If a robot's elbow runs away, a lug on it strikes a polyurethane buffer, 20 x 20 mm and 20 mm thick, and something firm on the lower arm must hold that buffer. The arm offers a flat face with an 8 mm dowel in the middle and an M8 thread 13 mm to either side of it; the blow comes along that line, 10 mm above the face, and reaches about 29 kN once, after which the joint is inspected. Each arm has two such places, so 600 are needed a year, in a hall with scale and spray.

A blow of 29 kN at 10 mm height wants a short, solid piece. I saw it from 20 mm square C45 bar, which already has the buffer's section, so only the holes need machining. Zinc plating with yellow passivation protects it.

At 50 mm long it has room for both screws and the dowel in one row. The blow tips it with 29 kN × 10 mm = 290 N m about its far end. The nearer screw to the buffer, 38 mm from that end, then pulls about 7 kN, well within an M8.

Friction under two screws at 24 kN holds only 7 kN. The other 22 kN go to the dowel first, at about 430 MPa in shear. It may yield, and then the screws bear in their 9 mm holes too. I accept that for a single crash, with inspection afterwards.

The screw heads are sunk 8 mm, flush with the top, and clamp 12 mm of steel.

CAD program (build123d, mm):

```python
"""Stop block."""

import math
from typing import NamedTuple
from build123d import *

X, Y, Z = Vector(1, 0, 0), Vector(0, 1, 0), Vector(0, 0, 1)
UP = (Align.CENTER, Align.CENTER, Align.MIN)
DRAFT = 1.5
LEAD = 0.8  # lead-in of bores in castings
CLEAR = {3: 3.4, 4: 4.5, 5: 5.5, 6: 6.6, 8: 9, 10: 11, 16: 18}
CAP_HEAD = {3: (5.5, 2.5), 4: (7, 3), 5: (8.5, 4), 6: (10, 5), 8: (13, 6), 10: (16, 8), 16: (24, 14)}  # ISO 4762: head, key


def at(origin, axis=Z, turn=0):
    """A place whose z points along axis."""
    return Plane(origin, x_dir=Y if abs(axis.X) > 0.9 else X, z_dir=axis).location * Rot(0, 0, turn)


def block(x0, x1, y0, y1, r):
    """The four corner circles of a rounded rectangle."""
    return [(x1 - r, y1 - r, r), (x0 + r, y1 - r, r), (x0 + r, y0 + r, r), (x1 - r, y0 + r, r)]


def tangents(circles, grow=0):
    """For each circle of an anticlockwise outline: where the outline meets it, its middle there, and where it leaves. One of negative radius dents it."""
    ways = [math.atan2(b[1] - a[1], b[0] - a[0]) - math.acos((a[2] - b[2]) / math.dist(a[:2], b[:2])) for a, b in zip(circles, circles[1:] + circles[:1])]
    arcs = []
    for (x, y, r), first, last in zip(circles, ways[-1:] + ways[:-1], ways):
        turns = (first, first + ((last - first) % math.tau - math.tau * (r < 0)) / 2, last)
        arcs.append([(x + (r + grow) * math.cos(t), y + (r + grow) * math.sin(t)) for t in turns])
    return arcs


def outline(circles, grow=0):
    """The face that a band round these circles encloses."""
    with BuildSketch() as face:
        if len(circles) == 1:
            with Locations(circles[0][:2]):
                Circle(circles[0][2] + grow)
        else:
            arcs = tangents(circles, grow)
            with BuildLine():
                for arc, following in zip(arcs, arcs[1:] + arcs[:1]):
                    ThreePointArc(*arc)
                    Line(arc[-1], following[0])
            make_face()
    return face.sketch.face()


def slab(circles, plane, above, below=0, draft=DRAFT, edge=0, grow=0):
    """An outline drawn on the parting plane and extruded to both sides with draft; edge rounds its far ends."""
    face = plane * outline(circles, grow)
    with BuildPart() as solid:
        for way, length in ((1, above), (-1, below)):
            if length:
                end = plane.offset(way * length) * outline(circles, grow - length * math.tan(math.radians(draft)))
                loft([face, end], ruled=True) if draft else extrude(face, length, dir=plane.z_dir * way)
        if edge:
            ends = solid.faces().filter_by(plane).sort_by(Axis(plane.origin, plane.z_dir))
            fillet([e for f, length in ((ends[-1], above), (ends[0], below)) if length for e in f.edges()], edge)
    return solid.part


def spun(points, place=Location()):
    """A profile of (radius, z) or (radius, z, corner radius), revolved about the z of place."""
    with BuildSketch(Plane.XZ) as section:
        Polygon(*[p[:2] for p in points], align=None)
        for r, z, corner in [p for p in points if len(p) == 3]:
            fillet(section.vertices().sort_by_distance((r, z, 0))[0], corner)
    with BuildPart() as solid:
        revolve(section.sketch, Axis.Z)
    return place * solid.part


class Cut(NamedTuple):
    """Machined features of one kind and size. spots lie on the finished face, axis points out of it."""

    kind: str
    axis: Vector
    spots: list
    d: float | tuple
    depth: float
    above: float = 0  # metal that stands over the face and goes too
    cored: float = 0  # the hole that is there before
    pitch: float = 0
    drilled: float = 0  # depth of a tap's core hole

    def places(self, lift=0):
        return [at(Vector(p) + self.axis * lift, self.axis) for p in self.spots]


def drilled(axis, spots, d, depth, above=0):
    return Cut("drill", axis, spots, d, depth, above)


def reamed(axis, spots, d, depth, above=0):
    return Cut("ream", axis, spots, d, depth, above)


def sunk(axis, spots, d, depth, above=0, cored=0):
    """A counterbore, a round pocket or a round facing."""
    return Cut("sink", axis, spots, d, depth, above, cored)


def cutter(cut):
    """What one feature takes away."""
    if cut.kind == "face":
        return slab(block(-cut.d[0] / 2, cut.d[0] / 2, -cut.d[1] / 2, cut.d[1] / 2, 10), Plane.XY, cut.above, draft=0)
    r, top = cut.d / 2, cut.above
    side = [(r, top), (r, -cut.depth), (0, -cut.depth)]
    if cut.kind == "bore":
        side = [(r + LEAD, top)] * bool(top) + [(r + LEAD, 0), (r, -LEAD), *side[1:]]
    if cut.kind == "tap" and cut.drilled > cut.depth:
        side[2:] = [(r - cut.pitch / 2, -cut.depth), (r - cut.pitch / 2, -cut.drilled), (0, -cut.drilled)]
    return spun([(0, top), *side])


def machine(cuts):
    """Takes the features from the part that is being built."""
    for cut in cuts.values():
        if cut.kind == "slot":
            start, end = cut.spots
            ends = [(x, 0, cut.d / 2) for x in (0, (end - start).length)]
            add(slab(ends, Plane(start, x_dir=end - start, z_dir=cut.axis), 0, cut.depth, draft=0), mode=Mode.SUBTRACT)
        else:
            tool = cutter(cut)
            add([place * tool for place in cut.places()], mode=Mode.SUBTRACT)


STOP = (50, 20, 20)
STOP_SEAT = 12
STOP_HOLES = {8: (-13, 13), 6: (-17, -1)}  # places along the block, by screw size; this block takes the M8 pair
STOP_CUTS = {m: {
    "screw holes": drilled(Z, [(x, 0, STOP[2]) for x in holes], CLEAR[m], STOP[2] + 1),
    "screw heads": sunk(Z, [(x, 0, STOP[2]) for x in holes], CAP_HEAD[m][0] + 1, STOP[2] - STOP_SEAT)} for m, holes in STOP_HOLES.items()}
STOP_CUTS[8]["dowel"] = reamed(Z, [(0, 0, STOP[2])], 8, STOP[2] + 1)

with BuildPart() as stop:
    Box(*STOP, align=UP)
    machine(STOP_CUTS[8])

result = stop.part
```
